Behind each track of a small crawler, a screw through the hull's tail draws the idler wheel aft to tighten the belt. Please design the seat for that screw's head.

Datum: the screw's axis and the tail's outer face. The tail is 3 mm 5052 sheet with a 9 mm hole. The hull's 8 mm side wall, also 5052, ends in that face from 10 to 18 mm outboard of the axis, and should take the load.

The screw is a fully threaded M8 x 45 with a head 13 across and 8 high and a 6 mm hexagon key. A sealing washer 16 across and 1 thick goes under it. It pulls with up to 2 kN. Turned the other way it must push the idler forward, so its head must not back out. Keep within 30 mm of the tail. Mud and rain; 50 a year.

Three-millimetre sheet would dish under 2 kN, so the seat is a block that bridges to the wall's edge. A 30 mm square of 6061-T6 bar reaches 15 mm outboard and covers 5 mm of the wall. It is sawn 22 mm long and welded on.

The head sits in a 17 mm pocket that clears the 16 mm washer. Six millimetres of floor remain round a 9 mm hole. The head's ring bears on 69 mm², so 2 kN gives 29 MPa.

To push as well as pull, the head is trapped by a 4 mm cross pin. Its hole lies 17.2 mm from the tail, which leaves 0.2 mm behind the head. It is 6 mm to one side, so the pin clears the hexagon key. The hole runs right through the block and is reamed to 3.98 mm, since only that grip holds the pin.

The part in CadQuery (millimetres):

```python
"""Tension pad. Takes the screw's pull; its pin keeps the head in, so that the screw pushes the idler forward too."""

import cadquery as cq

CLEARANCE = {3: 3.4, 4: 4.5, 5: 5.5, 6: 6.6, 8: 9, 10: 11}
TIGHT = 0.02  # of a press fit
TENSION_PAD = 30
TENSION_PAD_T = 22
TENSION_FLOOR = 6
TENSION_POCKET = 17
TENSION_PIN, TENSION_PIN_AT = (4, 28), (6, 17.2)  # across the pocket, beside the key and behind the screw's head
TENSION_PIN_HOLE = TENSION_PIN[0] - TIGHT  # the pin stands upright, and only this grip holds it

pad = (
    cq.Workplane("XY")
    .box(TENSION_PAD, TENSION_PAD, TENSION_PAD_T, centered=(True, True, False))
    .faces(">Z")
    .workplane()
    .cboreHole(CLEARANCE[8], TENSION_POCKET, TENSION_PAD_T - TENSION_FLOOR)
)
pin_hole = (
    cq.Workplane("XZ")
    .center(*TENSION_PIN_AT)
    .circle(TENSION_PIN_HOLE / 2)
    .extrude(TENSION_PAD / 2, both=True)
)

result = pad.cut(pin_hole)
```
